At the tail of a watertight connector, one nut squeezes the cable grommet and carries the metal conduit adapter. Design that nut, for 10,000 connectors a year, used outdoors.

All distances run back from the shoulder on the handle, a face of 48 to 50 mm diameter where the nut must seat. The handle's male thread, 48 mm by 2 mm pitch, ends at 9.2 mm. An O-ring of 2 mm cord lies on that end and needs a 1.5 mm gap. The nut pushes a washer, 37 mm inside and 41 mm outside, whose back is at 10.7 mm.

The adapter's flat face is at 14.5 mm. It is an octagon, 65 mm across flats, with an O-ring stretched to 41.6 mm inside diameter. Two 3.5 mm tapping screws in opposite corners, 59 mm apart, reach 12.2 mm past this face.

A 2.9 by 9.5 mm set screw locks the nut. Its point enters one of twelve notches in the handle, 22.5 mm from the axis and 5 mm back.

The conduit may pull with 670 N for a minute.

Everything this nut does depends on where it stops, so it seats on the handle's shoulder rather than on rubber. The inner face of its end wall is then 10.7 mm behind the shoulder. That leaves 10.7 − 9.2 = 1.5 mm for the 2 mm O-ring, a 25% squeeze, whichever cord is fitted.

I injection mould it in impact-modified, UV-stabilised nylon, with an unscrewing core for the thread. The end wall is 3.8 mm thick. Its 37 mm hole matches the washer and leaves a flat face for the adapter's O-ring.

The outside is an octagon 65 mm across flats, to match the adapter and take a wrench. Its corners give room for the screws. Each adapter screw takes 670 / 2 = 335 N in a pilot hole that widens from 2.6 mm at the adapter's face to 2.8 mm at the screw's tip. A third corner holds the radial set screw, with its head sunk below the surface.

Pockets from the adapter's side leave walls of about 2.4 to 3 mm, with ribs between them, so the nut cools evenly and the hollows are hidden. The pull still needs a test.

The part in FreeCAD (millimetres):

```python
"""Compression nut. Its face on the adapter is z = 0, and Z points forward; the handle's shoulder is at z = 14.5."""

import FreeCAD as App
import Part
from FreeCAD import Vector
from math import radians, tan

DRAFT = 0.5
WALL = 3
TAIL_R = 25
THREAD_D = 48
NUT_WALL = 3.8
NUT_SEAT = 14.5
LOCK_R = 22.5
NUT_L = 16
NUT_FLATS = 65
NUT_CORNERS = 68.5
NUT_HOLE_R = 18.5
SET_D = 2.9
SET_L = 9.5
SET_HEAD_D = 5.6
SET_AT = 9.5
ADAPTER_PITCH = 59
SET_SEAT = Vector(0, LOCK_R + 0.1 + SET_L, SET_AT)

ORIGIN = Vector(0, 0, 0)
X = Vector(1, 0, 0)
Y = Vector(0, 1, 0)
Z = Vector(0, 0, 1)


def post(r, root, tip, draft=DRAFT):
    """A round post, or the core of a hole, that narrows from its root."""
    length = abs(tip - root)
    return Part.makeCone(r, r - length * tan(radians(draft)), length, Vector(0, 0, root), Vector(0, 0, tip - root))


def bar(width, height, root, tip, draft=DRAFT):
    """A rectangular post that narrows from its root."""
    length = abs(tip - root)
    inset = length * tan(radians(draft))
    x, z = width / 2, height / 2
    # A wedge narrows along Y, so it is turned upright or upside down
    body = Part.makeWedge(-x, 0, -z, -z + inset, -x + inset, x, length, z, z - inset, x - inset)
    body.rotate(ORIGIN, X, 90 if tip > root else -90)
    body.translate(Vector(0, 0, root))
    return body


def eight_sided(flats, length, draft, rotation):
    """A regular octagonal post on the XY plane, with a flat at the angle of rotation."""
    square = bar(flats, flats, 0, length, draft)
    return square.rotated(ORIGIN, Z, rotation).common(square.rotated(ORIGIN, Z, rotation + 45))


def octagon(length, draft, bevel):
    """The outline of nut and adapter, with blunted corners on the axes and a bevel at the far end."""
    body = eight_sided(NUT_FLATS, length, draft, 22.5)
    body = body.common(eight_sided(NUT_CORNERS, length, draft, 0)).removeSplitter()
    return body.makeChamfer(bevel, [e for e in body.Edges if e.CenterOfMass.z > length - 0.01])


def octagon_coring(depth, draft):
    # Pockets in the faces where nut and adapter meet, between the bosses of the screws
    coring = eight_sided(NUT_FLATS - 2 * 2.4, depth, draft, 22.5)
    coring = coring.cut(post(THREAD_D / 2 + WALL, depth, 0, draft))
    for x in (-ADAPTER_PITCH / 2, ADAPTER_PITCH / 2):
        coring = coring.cut(bar(12, 8, depth, 0, draft).translated(Vector(x, 0, 0)))
    coring = coring.removeSplitter()
    return coring.makeFillet(0.6, [e for e in coring.Edges if e.CenterOfMass.z > depth - 0.01])


def set_screw_hole():
    """Pilot hole and counterbore; the screw's head seats with its point in a notch of the handle."""
    pilot, head = 0.4 * SET_D, SET_HEAD_D / 2 + 0.4
    hole = Part.makeCone(pilot - 0.1, pilot, SET_L, SET_SEAT - Vector(0, SET_L, 0), Y)
    return hole.fuse(Part.makeCylinder(head, 40, SET_SEAT, Y))


nut = octagon(NUT_L, DRAFT, 1)

pockets = octagon_coring(NUT_L - WALL, 1)
rib = bar(12, WALL + 0.5, NUT_L, 0, draft=1).translated(Vector(ADAPTER_PITCH / 2, 0, 0))
for i in range(8):
    pockets = pockets.cut(rib.rotated(ORIGIN, Z, 45 * i))  # ribs
boss = bar(SET_HEAD_D + 3, 12, NUT_L, SET_AT - 4.2, draft=1)
pockets = pockets.cut(boss.translated(Vector(0, ADAPTER_PITCH / 2, 0)))  # boss of the set screw
nut = nut.cut(pockets)

nut = nut.cut(Part.makeCone(NUT_HOLE_R, NUT_HOLE_R + 0.1, NUT_WALL))
nut = nut.cut(Part.makeCylinder(THREAD_D / 2, NUT_SEAT - NUT_WALL, Vector(0, 0, NUT_WALL)))
nut = nut.cut(Part.makeCone(TAIL_R + 0.5, TAIL_R + 0.6, NUT_L - NUT_SEAT, Vector(0, 0, NUT_SEAT)))
for x in (-ADAPTER_PITCH / 2, ADAPTER_PITCH / 2):
    nut = nut.cut(post(1.45, NUT_L, 0).translated(Vector(x, 0, 0)))
nut = nut.cut(set_screw_hole())

result = nut.removeSplitter()
Part.show(result)
```
